When the motor of an artificial thumb pushes the thumb outward along its screw, a short strut has to turn that travel into bending. That strut is yours.

Use the foot pin's centre as datum, x toward the head pin, y along the pins. Both pins are 2.5 mm and parallel, 22.2 mm apart. At the foot the strut straddles a bracket 12 mm wide, centred on y 0, whose rounded front reaches up to 6.3 mm ahead of the pin. At the head it fits a slot in the thumb's frame from y -5.6 to y 1.8, off centre because a gear housing stands beside it.

The pull is 230 N when the thumb tip takes its full load, and the strut swings about 24 degrees. It also keeps the thumb from wobbling sideways. It works under a rubber boot, greased once. 500 a year.

The strut needs two arms at the foot and one lug at the head: a fork with an off-centre stem. It is investment cast in brass, which makes this shape without waste and runs well on steel pins. Only the eyes are finished afterwards, to 2.53 mm.

The arms are 2 mm thick and 12.3 mm apart, which leaves 0.15 mm on each side of the bracket. The lug is 7.1 mm wide, with the same 0.15 mm in its slot. These long, close bearings limit the sideways wobble.

The crosspiece starts 8.3 mm from the foot pin, 2 mm clear of the bracket, and is 3.3 mm thick. The strut is 4.8 mm high.

As the lug's centre lies at y -1.9, the nearer arm takes 63% of the pull: 146 N on 4.5 mm2 beside its eye, or 32 MPa. The other 84 N bend the crosspiece at the lug's edge with 0.46 N m, about 53 MPa. Inside corners are rounded there.

CAD program (build123d, mm):

```python
"""Wishbone. Turns the lead screw's travel into flexion, and takes the thumb's side loads"""

import math
from build123d import *

CRANK_PIN_D = 2.5
RUNNING = 0.03
TRUNNION = (19.5, 21)
THUMB_ANGLE = 29
WISHBONE_FOOT = (24.5, 7.5)
WISHBONE_HEAD = (20, -14.5)
HUB_D = 12
THUMB_SLOT = (-5.6, 1.8)


def wrap(*circles):
    """The outline that runs anticlockwise round circles (u, v, r): r = 0 is a corner, a negative r a hollow."""
    def spot(c, a):
        return (c[0] + c[2] * math.cos(a), c[1] + c[2] * math.sin(a))

    pairs = list(zip(circles, circles[1:] + circles[:1]))
    normals = [math.atan2(b[1] - a[1], b[0] - a[0]) - math.acos((a[2] - b[2]) / math.dist(a[:2], b[:2])) for a, b in pairs]
    edges = []
    for k, (a, b) in enumerate(pairs):
        start, end, way = normals[k - 1], normals[k], math.copysign(1, a[2])
        if a[2]:
            edges.append(Edge.make_three_point_arc(spot(a, start), spot(a, start + way * (way * (end - start) % math.tau) / 2), spot(a, end)))
        edges.append(Edge.make_line(spot(a, end), spot(b, end)))
    return Face(Wire(edges))


def outline(*corners):
    """An anticlockwise polygon of corners (u, v) or (u, v, fillet)."""
    circles = []
    for before, corner, after in zip(corners[-1:] + corners[:-1], corners, corners[1:] + corners[:1]):
        here = Vector(corner[:2])
        if len(corner) == 2:
            circles.append((here.X, here.Y, 0))
            continue
        a, b = (Vector(before[:2]) - here).normalized(), (Vector(after[:2]) - here).normalized()
        centre = here + (a + b) * (corner[2] / a.cross(b).length)
        circles.append((centre.X, centre.Y, math.copysign(corner[2], b.cross(a).Z)))
    return wrap(*circles)


def disc(d, u=0, v=0):
    return Face(Wire.make_circle(d / 2, Plane((u, v, 0))))


def along_y(sketch, start, end, mode=Mode.ADD, at=Location(), taper=0):
    """Extrudes an (x, z) sketch."""
    extrude(at * (Plane.XZ.offset(-start) * sketch), abs(end - start), Plane(at).y_dir * math.copysign(1, end - start), taper=taper, mode=mode)


def along_z(sketch, start, end, mode=Mode.ADD, at=Location(), taper=0):
    """Extrudes an (x, y) sketch."""
    extrude(at * (Plane.XY.offset(start) * sketch), abs(end - start), Plane(at).z_dir * math.copysign(1, end - start), taper=taper, mode=mode)


def across(sketch, width, mode=Mode.ADD, at=Location()):
    along_y(sketch, -width / 2, width / 2, mode, at)


CUT, KEEP = Mode.SUBTRACT, Mode.INTERSECT


def pin(point):
    return Pos(point[0], 0, point[1])


def flat(place):
    return (place.position.X, place.position.Z)


FLEX = pin(TRUNNION) * Rot(0, -THUMB_ANGLE, 0)
WISHBONE = (WISHBONE_FOOT, flat(FLEX * pin(WISHBONE_HEAD)))
WISHBONE_W = HUB_D + 4.3


def wishbone_casting():
    length, inner = math.dist(*WISHBONE), WISHBONE_W / 2 - 2
    left, right = ([(-3, side * inner), (-3, side * (inner + 2)), (11.6, side * (inner + 2), corner), (11.6, y - side * 0.15, 0.8), (length + 3, y - side * 0.15)] for side, y, corner in zip((-1, 1), THUMB_SLOT, (1.5, 3)))
    with BuildPart() as part:
        along_z(outline(*left, *right[::-1], (8.3, inner, 1.5), (8.3, -inner, 1.5)), -3, 3)
        across(wrap((0, 0, 2.4), (length, 0, 2.4)), 20, KEEP)
    return part.part


with BuildPart() as part:
    add(wishbone_casting())
    for x in (0, math.dist(*WISHBONE)):
        across(disc(CRANK_PIN_D + RUNNING, x), 20, CUT)

result = part.part
```
